Swarf must not fall on the toothed rack of a robot track, 5 m long, whose teeth face sideways; three covers in a row protect it, 360 a year. From the rack's back face and the flat steel ledge behind it, the tooth tips are 29 mm forward and the rack's top is 24 mm up; the ledge is free for 35 mm back and has M5 threads 21 mm back, 300 and 900 mm to each side of every cover's middle, with the middles 1,975 mm apart. A pinion runs along the teeth, its own teeth reaching 24.5 mm up, and above them, up to 34.5 mm, its 46 mm neck comes within 34.8 mm of the rack's back, while other moving parts pass 35 mm above the ledge and hands reach in for cleaning.

The cover has to reach past the tooth tips yet miss a pinion that runs there. Its lip therefore enters the gap beside the pinion's neck. It ends 32 mm forward of the rack's back: 3 mm beyond the tips and 2.8 mm short of the neck. The lip's underside is 29 mm above the ledge, which clears the pinion's teeth by 4.5 mm, and its top at 31 mm stays below the parts that pass over.

A foot, an upright web and the lip make a Z section from one 2 mm DC01 sheet with two bends. The web stands 6 mm behind the rack, and four 5.5 mm holes in the foot meet the ledge's threads.

Each cover is 1,970 mm long, so 5 mm remains between neighbours for fitting. Both of these gaps lie above the rack, and left open they would let swarf fall on its teeth. Each cover therefore has a 1 mm steel strip, 25 mm along the track and 35 mm across, glued on top of its lip at one end, flush with the front edge. 10 mm of the strip sit on its own lip, 5 mm bridge the gap and 10 mm lap over the next lip, whose cover is fitted first; the strip's top at 32 mm still stays below the parts that pass over. The strip at the end of the row bridges no gap, but keeps the three covers alike. The cover is laser-cut and folded. Hands meet the edges of lip and strip, which cutting leaves sharp, so a 0.3 mm chamfer runs along the lip's front edge, round the cover's ends and round the strip.

The part in OpenSCAD (millimetres):

```openscad
// Rack cover. z = 0 is the ledge; y = 0 is the line of the screw holes, 21 mm behind the rack's back face, and +y points forward.

$fn = 96;

CLEAR_5 = 5.5;
COVER_L = 1970;
COVER_T = 2;
COVER_HOLE_X = [-900, -300, 300, 900];
COVER_FOOT = 12;
COVER_WEB = 14;
COVER_LIP = 53;
COVER_H = 29;
COVER_GAP = 5;
STRIP = [25, 35, 1];  // glued on the lip's +x end, it bridges the gap and laps over the next cover
FINE_BREAK = 0.3;  // chamfer on the cut edges that a hand meets

t = COVER_T;
length = COVER_L;
eps = 0.01;

foot_end = COVER_WEB + t / 2 - 2 * t;   // y where the foot runs into its bend
lip_start = COVER_WEB - t / 2 + 2 * t;  // y where the lip leaves its bend
web_bottom = 2 * t;
web_top = COVER_H + t - 2 * t;

// The sheet seen along its bend line: length by thickness, with broken corners
module sheet_section() {
    hull() {
        square([length, t - 2 * FINE_BREAK], center = true);
        square([length - 2 * FINE_BREAK, t], center = true);
    }
}

// A square bend about the x axis, inner radius t, from angle start in the YZ plane
module bend(start) {
    rotate([90, 0, 90])
        rotate(start)
            rotate_extrude(angle = 90)
                translate([1.5 * t, 0])
                    rotate(90)
                        sheet_section();
}

module foot() {
    hull() {
        translate([0, foot_end + eps, t / 2])
            rotate([90, 0, 0])
                linear_extrude(foot_end + eps + COVER_FOOT - FINE_BREAK)
                    sheet_section();
        translate([-length / 2 + FINE_BREAK, -COVER_FOOT, 0])
            cube([length - 2 * FINE_BREAK, COVER_FOOT, t]);
    }
}

module web() {
    translate([0, COVER_WEB, web_bottom - eps])
        linear_extrude(web_top - web_bottom + 2 * eps)
            sheet_section();
}

module lip() {
    hull() {
        translate([0, COVER_LIP - FINE_BREAK, COVER_H + t / 2])
            rotate([90, 0, 0])
                linear_extrude(COVER_LIP - FINE_BREAK - lip_start + eps)
                    sheet_section();
        translate([-length / 2 + FINE_BREAK, lip_start, COVER_H + FINE_BREAK])
            cube([length - 2 * FINE_BREAK, COVER_LIP - lip_start, t - 2 * FINE_BREAK]);
    }
}

module strip() {
    b = 2 * FINE_BREAK;
    translate([0, -STRIP[1] / 2, STRIP[2] / 2])
        hull() {
            cube(STRIP - [0, b, b], center = true);
            cube(STRIP - [b, 0, b], center = true);
            cube(STRIP - [b, b, 0], center = true);
        }
}

difference() {
    union() {
        foot();
        translate([0, foot_end, web_bottom]) bend(-90);
        web();
        translate([0, lip_start, web_top]) bend(90);
        lip();
        translate([(length + COVER_GAP) / 2, COVER_LIP, COVER_H + t]) strip();
    }
    for (x = COVER_HOLE_X)
        translate([x, 0, -1])
            cylinder(d = CLEAR_5, h = t + 2);
}
```
